This lid closes a toy quadcopter's camera case and also hangs it under the craft, so that the owner can slide it off. Sizes are in mm from the ground under the craft's middle; it slides in toward +y.

- Case: rim 20 wide, y −24 to 3, z 23.6. Its screw seats at (±5.2, −15.5) have tops at z 20.2; 1.4 × 4 screws come from below with their heads at z 19.1.
- Camera board: top z 21.5, with 3.4 holes at those screws; the lid holds it down.
- Four 0.6 leads lie side by side in a notch 3.2 wide at x 5.6 in the front wall, floor z 21.5. They must not pull out.
- Guides: 23.6 apart, with hooks that reach in to x ±10.3, tops at z 23.6; ceiling z 24.8. End stop at y 3.4.
- A catch drops in front of the lid at y −24, down to z 23.65.
- Load: about 1 N. Volume: 100,000 a year.

The guides leave 1.2 mm of height, so the lid is a flat 1 mm plate, 23.2 mm wide. Its edges stand 1.6 mm out from the case on each side and are themselves the rails; no separate slide is needed. Their rear ends are bevelled underneath to find the hooks. The square front edge gives the catch nearly its full 1 mm to bear on.

Two stepped pillars do three jobs. The 4.2 mm part presses on the camera board, the 3.2 mm part passes through its hole and locates it, and the 1.1 mm hole inside takes the screw. That hole is 3.5 mm deep and stops 0.9 mm under the lid's top, so the sliding face stays whole.

A small block at the front enters the lead notch and reaches down to z 21.95, which leaves 0.45 mm for the wires. A gap of 0.6 mm, their full thickness, would not pinch them and they could pull out. The block reaches 0.15 mm lower than that and squeezes them by up to a quarter, less whatever the plate's free front edge bows upward; the pull they then stand is to be tested. It is injection moulded in ABS, with all features on one side of a flat parting face.

CAD program (CadQuery, mm):

```python
"""Camera lid."""

import cadquery as cq

WALL = 1.0
THIN = 0.9
CASE_WALL = 1.1
FIT = 0.2  # between mouldings that must pass each other
SCREW_D = 1.4
SHORT_SCREW = 4
PILOT_D = 1.1
BOSS_D = 3.2
TIP_ROOM = 0.6
CELL_Z = 26.6
DRAWER_Z = CELL_Z - THIN
CRADLE_Z = DRAWER_Z - THIN
LID_Z = CRADLE_Z - FIT - WALL
CAMERA_HALF = 10
CAMERA_FRONT = -24
CAMERA_REAR = 3
CAMERA_Z = LID_Z - 5.7
RAIL_HALF = 11.6
RAIL_LEAD = 0.4
CAMERA_SCREWS, CAMERA_SEAT = [(-5.2, -15.5), (5.2, -15.5)], CAMERA_Z + 1.2
MODULE_Z = LID_Z - 2.9
MODULE_T = 0.8
CAMERA_LEAD_X, CAMERA_LEAD_HALF = 5.6, 1.6
SIGNAL_WIRE = 0.6
LEAD_SQUEEZE = 0.15  # taken off the wires' thickness in their notch


def post(points, z0, z1, d):
    """Upright round features, d across."""
    return cq.Workplane("XY", origin=(0, 0, z0)).pushPoints(points).circle(d / 2).extrude(z1 - z0)


def pilot(x, y, mouth, depth):
    """The hole for a thread-forming screw, with its lead-in."""
    return (
        cq.Workplane("XZ", origin=(x, y, mouth))
        .polyline([
            (0, 0),
            ((SCREW_D + 0.1) / 2, 0),
            (PILOT_D / 2, 0.25),
            (PILOT_D / 2, depth),
            (0, depth),
        ])
        .close()
        .revolve(360, (0, 0, 0), (0, 1, 0))
    )


board, rail = MODULE_Z + MODULE_T, RAIL_HALF - CAMERA_HALF

lid = (
    cq.Workplane("XY", origin=(0, (CAMERA_FRONT + CAMERA_REAR) / 2, LID_Z))
    .rect(2 * RAIL_HALF, CAMERA_REAR - CAMERA_FRONT)
    .extrude(WALL)
    .edges("|Z")
    .fillet(1)
)

for way in (-1, 1):  # the rails' lead-in
    lead_in = (
        cq.Workplane("YZ", origin=(way * RAIL_HALF, 0, 0))
        .polyline([(CAMERA_REAR - 0.5, LID_Z), (CAMERA_REAR, LID_Z), (CAMERA_REAR, LID_Z + RAIL_LEAD)])
        .close()
        .extrude(rail, both=True)
    )
    lid = lid.cut(lead_in)

lid = lid.union(post(CAMERA_SCREWS, board, LID_Z, BOSS_D + 1))  # holds the module down
lid = lid.union(post(CAMERA_SCREWS, CAMERA_SEAT + CASE_WALL, board, BOSS_D))
for x, y in CAMERA_SCREWS:
    lid = lid.cut(pilot(x, y, CAMERA_SEAT + CASE_WALL, SHORT_SCREW - CASE_WALL + TIP_ROOM))

half = CAMERA_LEAD_HALF - FIT
pinch_z = board + SIGNAL_WIRE - LEAD_SQUEEZE
pinch = (
    cq.Workplane("XY", origin=(CAMERA_LEAD_X, CAMERA_FRONT, pinch_z))
    .box(2 * half, 1.2, LID_Z - pinch_z, centered=(True, False, False))
)
lid = lid.union(pinch)  # pinches the leads in their notch

result = lid
```
